- Keeps rain and dust out where a round control socket is screwed to the front of a steel switch box (IP54).
- Datum: the socket's axis. The box offers a flat steel ring, 80 mm outside, with a 40 mm hole.
- The socket's barrel, 39 mm, passes through that hole. Its flange is 66 mm across, with four ears of 5 mm radius.
- Four M4 screws go through the ears, 34 mm from the axis, at 32, 148, 212 and 328 degrees.
- Outdoors from -40 to +40 °C, with sunlight on the edge; seldom taken apart.
- Yearly need: 600.

A flat gasket suits this joint, since both faces are flat and neither has a groove for an O-ring. EPDM stands weather and ozone and stays elastic in the cold. The outline is cut from sheet.

I let it follow the flange: a 66 mm disc with the four ears, and 4.5 mm holes for the screws. The screws then hold it in place during assembly, and the flange is supported right under each screw instead of bending over an inner ring. The bore is 40 mm, flush with the hole in the box and clear of the 39 mm barrel. Between the bore and the nearest screw hole there remain 11.7 mm of rubber to seal on. The sheet is 1.2 mm thick and is meant to be squeezed to 1 mm, about 17 %.

CAD program (OpenSCAD, mm):

```openscad
// Socket gasket.

$fn = 192;

CLEARANCE = 4.5;  // ISO 273, M4
SOCKET_BORE = 40;
SOCKET_FLANGE_D = 66;
SOCKET_GASKET = 1.2;  // free
SOCKET_SCREWS = [for (a = [32, 148, 212, 328]) polar(34, a)];

function polar(radius, angle) = [radius * cos(angle), radius * sin(angle)];

module socket_flange() {
    difference() {
        union() {
            circle(d = SOCKET_FLANGE_D);
            for (p = SOCKET_SCREWS) translate(p) circle(r = 5);
        }
        for (p = SOCKET_SCREWS) translate(p) circle(d = CLEARANCE);
    }
}

module gasket() {
    linear_extrude(height = SOCKET_GASKET)
        difference() {
            socket_flange();
            circle(d = SOCKET_BORE);
        }
}

gasket();
```
